This panel closes the right flank of a mower's shell, between front bumper and drive wheel. Coordinates: x outward from the centreline, y rearward from the drive axle, z from the ground.

The outer face follows two lines. The hem runs from x 242, y −388, z 50 through 248, −225, 48 to 249, −128, 47. The shoulder runs from 240, −386, 98 to 247, −133, 93. Above it, the body's lower edge lies 4 mm further in and 3.5 mm higher. The bumper ends on a slant from y −381, z 96 to y −312, z 52; leave a gap of 0.5 to 1 mm. The tyre reaches forward to y −125.

The body offers two screw bosses, 7.5 mm wide, at x 217, y −338, z 193 and x 222, y −167, z 217. Round them are U-shaped cradles, 32 mm deep, 19 and 21 mm wide. Screws go in from below. Boots and stones push the hem with up to 50 N. Sun, rain. 10,000 a year.

The fixing points are up to 170 mm above the hem, so this is a low panel on two tall legs. I mould both in one piece of ASA, which keeps its colour in sun.

The panel is 3 mm thick. At its top it turns inward as a 14 mm ledge, which stiffens the edge and, with ribs below it, carries the legs. These are hollow towers, 17 and 19 mm across at the top, with 2.2 mm walls and 1° of taper. A long driver reaches up inside them to a 2.5 mm floor under the screw.

A push of 50 N at the hem, all on the rear tower, makes 6.9 Nm where the cradle begins, about 14 MPa in the tower. The cradle takes it there, so the screw boss does not. The seats have 0.8 mm of play for the scatter of long mouldings.

The legs' centres lie 21 mm inside the panel's upper edge, beyond the 14 mm ledge, so only 14 mm of ledge would hold the front leg and 19 mm the rear one. The same push, all on one leg, makes 2.4 Nm there: the ledge alone would see about 118 MPa at the front or 85 MPa at the rear, and ASA yields at about 45. So each hollow leg runs on 20 mm below the ledge, with two ribs, 1.8 mm thick at the ledge and 20 mm deep, from its sides to the back of the panel. The ribs alone carry the push at about 12 MPa, or 24 MPa if one takes it all, as it may at the front, where the slant cuts the panel short. Below the ledge, legs and ribs narrow downward to leave the mould: the legs' walls thin to 1.7 mm and the ribs to 1.4 mm.

The front edge follows the bumper's slant, and the rear edge stays about 14 mm clear of the tyre. The gate is on the hem, out of sight.

The part in CadQuery (millimetres):

```python
"""Right skirt. Here x points to the mower's left, so the finished panel lies at negative x: the brief's x with its sign changed."""

import math
import cadquery as cq


def tan(degrees):
    return math.tan(math.radians(degrees))


WALL = 3.0
GAP = 0.5  # between the panels of the shell
# hem, shoulder, edge and crease at each station, from the nose to behind the front of the wheel arch
BODY_LINES = [
    ((0, -551, 55), (0, -548, 101), (0, -543, 108), (0, -541, 125)),
    ((50, -550, 55), (50, -547, 101), (50, -542, 108), (48, -540, 125)),
    ((86, -546, 55), (85, -543, 102), (84, -538, 109), (82, -536, 126)),
    ((119, -537, 55), (117, -534, 108), (115, -529, 114), (113, -527, 133)),
    ((160, -518, 55), (158, -515, 120), (155, -510, 126), (152, -507, 147)),
    ((197, -491, 55), (195, -489, 132), (191, -485, 138), (186, -482, 163)),
    ((222, -465, 54), (219, -464, 139), (214, -461, 144), (210, -460, 175)),
    ((235, -435, 52), (231, -434, 128), (227, -433, 133), (222, -431, 184)),
    ((242, -388, 50), (240, -386, 98), (236, -385, 101), (229, -378, 194)),
    ((246, -310, 49), (244, -310, 95), (240, -310, 98), (235, -305, 207)),
    ((248, -225, 48), (246, -225, 94), (242, -225, 97), (237, -215, 220)),
    ((249, -128, 47), (247, -133, 93), (243, -133, 96), (238, -122, 234)),
    ((262, -95, 70), (260, -95, 172), (256, -95, 175), (241, -87, 252)),
    ((262, -45, 84), (259, -45, 217), (255, -45, 220), (242, -45, 262)),
    ((260, 0, 88), (256, 0, 229), (252, 0, 232), (243, 0, 266)),
]
ROOF_FOOT = [
    (0, -531, 136), (45, -530, 136), (76, -526, 137), (103, -514, 143), (138, -486, 157),
    (169, -452, 176), (184, -436, 186), (193, -410, 194), (196, -368, 199), (195, -292, 210),
    (194, -211, 222), (193, -126, 233), (192, -88, 237), (191, -45, 242), (188, 0, 244),
]
SPAN = (8, 11)  # stations between which the skirt runs smooth: bumper's end, front of the wheel arch
FLANGE = 14  # ledge on which the next panel stands
BUMPER_SEAM = [(-390, 260), (-381, 96), (-312, 52), (-310, 20)]
SKIRT_END = [(-129, 20), (-137, 110)]
SEATS = [(8.6, 21, 94), (10.6, 21, 121)]  # station, distance inside the edge, height over the ledge
SEAT_D, SEAT_FLOOR, SEAT_PILOT = 13, 2.5, 1.2
SEAT_PLAY = 0.8  # round each boss and screw: two long mouldings differ by up to 0.6 between their farthest seats
LEG_ROOT, LEG_RIB = 20, (1.8, 1.4)  # how far the legs run on below the ledge, and the thickness of their ribs at the ledge and at the lower end
SCREW_D, BOSS_D = 3.5, 7.5

HEM, SHOULDER, EDGE, CREASE = ([cq.Vector(*row[k]) for row in BODY_LINES] for k in range(4))
FOOT = [cq.Vector(*p) for p in ROOF_FOOT]
STEPS = [0.0]
for a, b, c, d in zip(CREASE, CREASE[1:], FOOT, FOOT[1:]):
    STEPS.append(STEPS[-1] + ((a - b).Length + (c - d).Length) / 2)
UP = cq.Vector(0, 0, 1)


def heading(line, k, side=0):
    """The line's rate at station k: from both neighbours, or from the one on that side."""
    def rate(i):
        return (line[i + 1] - line[i]) * (1 / (STEPS[i + 1] - STEPS[i]))

    if k in (0, len(line) - 1):
        return cq.Vector(rate(min(k, len(line) - 2)).x, 0, 0)
    if side:
        return rate(k if side > 0 else k - 1)
    before, after = STEPS[k] - STEPS[k - 1], STEPS[k + 1] - STEPS[k]
    return (rate(k - 1) * after + rate(k) * before) * (1 / (before + after))


def inward(line, k):
    way = heading(line, k)
    return cq.Vector(-way.y, way.x, 0).normalized()


# The skirt's lines from its lower rim to its inner edge
LINES = [HEM, SHOULDER, EDGE, [p + inward(EDGE, k) * FLANGE for k, p in enumerate(EDGE)]]


def lines_at(depth):
    """The panel's lines at that depth under its outer face."""
    out = []
    for j, line in enumerate(LINES):
        row = []
        for k, p in enumerate(line):
            normals = [
                heading(LINES[i], k).cross(LINES[i + 1][k] - LINES[i][k]).normalized()
                if i == j
                else heading(line, k).cross(LINES[i + 1][k] - LINES[i][k]).normalized()
                for i in (j - 1, j)
                if 0 <= i < len(LINES) - 1
            ]
            if len(normals) == 2:
                row.append(p - (normals[0] + normals[1]) * (depth / (1 + normals[0].dot(normals[1]))))
            else:
                way = inward(line, k) if j == 0 else UP * -1
                row.append(p - way * (depth / way.dot(normals[0])))
        out.append(row)
    return out


def curves(lines):
    """The lines as splines over the skirt's span; only the lowest runs on smoothly into the bumper."""
    a, b = SPAN
    return [
        cq.Edge.makeSpline(
            line[a:b + 1],
            tangents=[heading(line, a, 1 if j else 0), heading(line, b, -1)],
            parameters=STEPS[a:b + 1],
            scale=False,
        )
        for j, line in enumerate(lines)
    ]


def slab(upper, lower):
    """The solid between two rows of lines, over the skirt's span."""
    ring = curves(upper) + curves(lower)[::-1]
    faces = [cq.Face.makeRuledSurface(a, b) for a, b in zip(ring, ring[1:] + ring[:1])]
    for k in SPAN:
        points = [line[k] for pair in zip(upper, lower) for line in pair]
        for corners in zip(points, points[1:], points[2:]):
            faces.append(cq.Face.makeFromWires(cq.Wire.makePolygon(corners, close=True)))
    return cq.Solid.makeSolid(cq.Shell.makeShell(faces))


def under(depth):
    """All that lies under the panel and its ledge, up to that depth below its outer face."""
    lines = lines_at(depth)
    lines.append([p + (cq.Vector(0, -150, p.z) - p).normalized() * 30 for p in lines[-1]])
    return slab(lines, [[cq.Vector(p.x, p.y, 0) for p in line] for line in lines])


def post(at, d, z0, z1, draft):
    """A round boss or hole of diameter d at z0 that narrows downward to z1; a negative draft widens it."""
    length = z0 - z1
    return cq.Solid.makeCone(
        d / 2, d / 2 - length * tan(draft), length, cq.Vector(*at, z0), cq.Vector(0, 0, -1)
    )


def seats():
    """Where the screws join the panel to the one above: x, y, z of the seat and its height over the ledge."""
    out = []
    for station, inside, rise in SEATS:
        k, t = int(station), station % 1
        here, after = (EDGE[i] + inward(EDGE, i) * inside for i in (k, k + 1))
        p = here * (1 - t) + after * t + UP * rise
        out.append((round(p.x), round(p.y), round(p.z), rise))
    return out


def behind_seam(shift):
    """The room of the side skirts: between the bumper's seam, moved rearward by shift, and the wheel arch."""
    return [*((y + shift, z + shift) for y, z in BUMPER_SEAM), *SKIRT_END, (SKIRT_END[-1][0], BUMPER_SEAM[0][1])]


# The wall, between the bumper and the wheel arch
side = cq.Workplane("YZ", origin=(150, 0, 0)).polyline(behind_seam(GAP / 2)).close().extrude(150)
skirt = cq.Workplane(obj=slab(LINES, lines_at(WALL))).intersect(side)

# Hollow towers on the ledge, each with a pilot for the boss above and a floor for the screw's head
rib_room = under(1.8)
thick, thin = LEG_RIB
for x, y, z, rise in seats():
    tower_d = SEAT_D + rise // 20  # tall towers are stouter
    ledge = z - rise
    top, low = ledge - 1, ledge - WALL - LEG_ROOT
    r = tower_d / 2 + rise * tan(1) + 0.25

    skirt = skirt.union(post((x, y), tower_d, z + SEAT_PILOT, ledge - 2, -1))

    # the tower's end below the ledge, and two ribs from its sides to the back of the panel; all narrow downward, to leave the mould
    skirt = skirt.union(post((x, y), 2 * r, top, low - 0.5, 1))
    for v in (y - r + 1.4, y + r - 1.4):
        rib = (
            cq.Workplane("YZ", origin=(x, 0, 0))
            .polyline([(v - thin / 2, low), (v + thin / 2, low), (v + thick / 2, top), (v - thick / 2, top)])
            .close()
            .extrude(40)
            .intersect(rib_room)
        )
        skirt = skirt.union(rib)

    recess_r = (BOSS_D + SEAT_PLAY) / 2
    skirt = (
        skirt.cut(post((x, y), tower_d - 2 * 2.2, z - SEAT_FLOOR, ledge - LEG_ROOT - 5, -1))
        .cut(cq.Solid.makeCylinder((SCREW_D + SEAT_PLAY) / 2, 5, cq.Vector(x, y, z - 4)))
        .cut(cq.Solid.makeCone(recess_r, recess_r + 0.1, 2, cq.Vector(x, y, z)))
    )

result = skirt.mirror("YZ")
```
